On the back of a fast vertical arm, an air tube and a sensor lead leave their conduit and go inside the arm. We need the base of a small box for that point, 300 a year. Its hood is a separate U that covers front and sides.

The arm's back is 36 mm wide. Datum is the midpoint between two M4 threads, 27 mm apart on a level line. An opening of 14 mm into the arm lies 18 mm below it, and a grommet will line both walls. The conduit comes from above, 30 mm off the arm on its middle line, with an M25 fitting, 30 mm hexagon and lock nut. The lead has a plug block, 18 x 14 mm and 32 high with its plug, on two M3 screws 10 mm apart.

A fixed guide plate stands 34 mm from the arm's middle on one side, a rubber buffer under it reaches in to 29 mm, and the box runs past both. The arm accelerates at 20 m/s² with about 0.5 kg of conduit on the box.

The passing guide plate and its buffer limit the width. At 52 mm over the hood the box keeps 8 mm from the plate and 3 mm from the buffer, and still takes the fitting's hexagon, 35 mm over corners.

Height is 64 mm: the plug block needs 32 above the floor, and the fitting's thread and nut hang down from the roof. Depth is 56 mm, which puts the conduit's 25.5 mm hole near the middle of the roof and leaves the plug block room beside the tube's path.

Back wall, floor, roof and two lips are a single folding of 1.5 mm DC01, lasered first, so all holes come from one cut. The back has two 4.5 mm holes at half height and the 14 mm opening below them. Conduit and acceleration make 0.5 x 30 = 15 N, 30 mm off the arm, which two M4 screws carry easily. Clinch nuts in the lips hold the hood.

CAD program (build123d, mm):

```python
"""Arm box. Its origin lies on the arm's back, 32 mm below the brief's datum; x points away from the arm, z up. ARM_BOX_Z is the origin's height on the arm."""

from build123d import *

CLEARANCE = {3: 3.4, 4: 4.5, 5: 5.5, 6: 6.6}
CLINCH = {3: (4.2, 6.3, 1.5), 4: (5.4, 7.9, 2), 5: (6.4, 8.7, 2)}  # hardened self-clinching nuts, for every thread in thin sheet: hole, body, height


def grid_of(across, along):
    return [(a, b) for a in across for b in along]


def about(middle, pitch, count=2):
    return [middle + pitch * (k - (count - 1) / 2) for k in range(count)]


SHEET, BEND_R = 1.5, 1.5
ARM_BOX = (56, 52, 64)
BOX_LIP = 14
ARM_BOX_Z = 712
ARM_BOX_SCREWS = grid_of((-13.5, 13.5), (ARM_BOX_Z + 32,))
ARM_GROMMET = (14, 10)
THIN = dict(d=25, thread=25, flats=30, sleeve=32, high=34)
LEAD_PLUG_SCREWS = [(x, 0) for x in about(0, 10)]
SENSOR_PLUG_AT = (39, -8.5)
DOWN = (Align.CENTER, Align.CENTER, Align.MAX)
CUT = Mode.SUBTRACT
WAYS = {"+x": (1, 0, 0), "-x": (-1, 0, 0), "+y": (0, 1, 0), "-y": (0, -1, 0), "+z": (0, 0, 1), "-z": (0, 0, -1)}


def spots(way, level, points):
    """Places on the face that looks that way at that level; points give the other two coordinates."""
    k = "xyz".index(way[1])
    return [Plane((*p[:k], level, *p[k:]), z_dir=WAYS[way]).location for p in points]


def outline(plane, corners, radius=0):
    """A polygon; a corner's third number is its radius."""
    with BuildSketch(plane) as sketch:
        Polygon(*[c[:2] for c in corners], align=None)
        for c in corners:
            if r := (c[2] if len(c) > 2 else radius):
                fillet(sketch.vertices().sort_by_distance((*c[:2], 0))[0], r)
    return sketch.sketch


def prism(axis, start, end, corners, radius=0, mode=Mode.ADD):
    """An outline drawn along an axis; its corners give the other two coordinates."""
    plane = {"x": Plane.YZ.offset(start), "y": Plane.XZ.offset(-start), "z": Plane.XY.offset(start)}[axis]
    extrude(outline(plane, corners, radius), amount=end - start, dir=WAYS["+" + axis], mode=mode)


def block(x, y, z, mode=Mode.ADD):
    with Locations((sum(x) / 2, sum(y) / 2, sum(z) / 2)):
        Box(abs(x[1] - x[0]), abs(y[1] - y[0]), abs(z[1] - z[0]), mode=mode)


def drilled(places, diameter, depth, lead_in=0):
    with Locations(*places):
        Cylinder(diameter / 2, depth, align=DOWN, mode=CUT)
        if lead_in:
            Cone(diameter / 2, diameter / 2 + lead_in, lead_in, align=DOWN, mode=CUT)


def beside(line, distance):
    """The polyline that runs at a distance to the left of line."""
    normals = [Vector(a[1] - b[1], b[0] - a[0]).normalized() for a, b in zip(line, line[1:])]
    mitres = [(a + b) / (1 + a.dot(b)) for a, b in zip(normals[:1] + normals, normals + normals[-1:])]
    return [(p[0] + distance * m.X, p[1] + distance * m.Y) for p, m in zip(line, mitres)]


def folded(axis, start, end, line, thickness=SHEET, radius=BEND_R):
    """Sheet bent along line, with the metal to its left and that inside radius."""
    lefts = [(b[0] - a[0]) * (c[1] - b[1]) > (b[1] - a[1]) * (c[0] - b[0]) for a, b, c in zip(line, line[1:], line[2:])]
    near = [0, *(radius + thickness * left for left in lefts), 0]
    far = [0, *(radius + thickness * (not left) for left in lefts), 0]
    prism(axis, start, end, [(*p, r) for p, r in zip(line, near)] + [(*p, r) for p, r in zip(beside(line, thickness), far)][::-1])


ARM_ENTRY_Z = 14
CLINCH_HOLE = {size: nut[0] for size, nut in CLINCH.items()}


def box_screws(size):
    """(y, z) of the screws that hold a conduit box's hood to its lips."""
    depth, width, height = size
    return grid_of(about(0, width - 40) if width > 100 else (0,), (BOX_LIP - 5, height - BOX_LIP + 5))


def box_base(size):
    """Wall on x = 0, floor, roof and two lips."""
    depth, width, height = size
    front = depth - SHEET
    folded("y", *about(0, width - 2 * SHEET - 2 * BEND_R), [(front, height - BOX_LIP), (front, height), (0, height), (0, 0), (front, 0), (front, BOX_LIP)])
    for z in ((0, SHEET), (height - SHEET, height)):
        block((3 * SHEET, front - 3 * SHEET), about(0, width - 2 * SHEET - 0.6), z)
    drilled(spots("+x", front, box_screws(size)), CLINCH_HOLE[3], SHEET)


def in_box(at, points):
    return [(y - at[1], z - at[2]) for y, z in points]


def around(at, points):
    return [(at[0] + a, at[1] + b) for a, b in points]


ARM_GLAND = (30, 0)

with BuildPart() as box:
    box_base(ARM_BOX)
    drilled(spots("+z", ARM_BOX[2], [ARM_GLAND]), THIN["thread"] + 0.5, SHEET)
    drilled(spots("-x", 0, in_box((0, 0, ARM_BOX_Z), ARM_BOX_SCREWS)), CLEARANCE[4], SHEET)
    drilled(spots("-x", 0, [(0, ARM_ENTRY_Z)]), ARM_GROMMET[0], SHEET)
    drilled(spots("-z", 0, around(SENSOR_PLUG_AT, LEAD_PLUG_SCREWS)), CLEARANCE[3], SHEET)

result = box.part
```
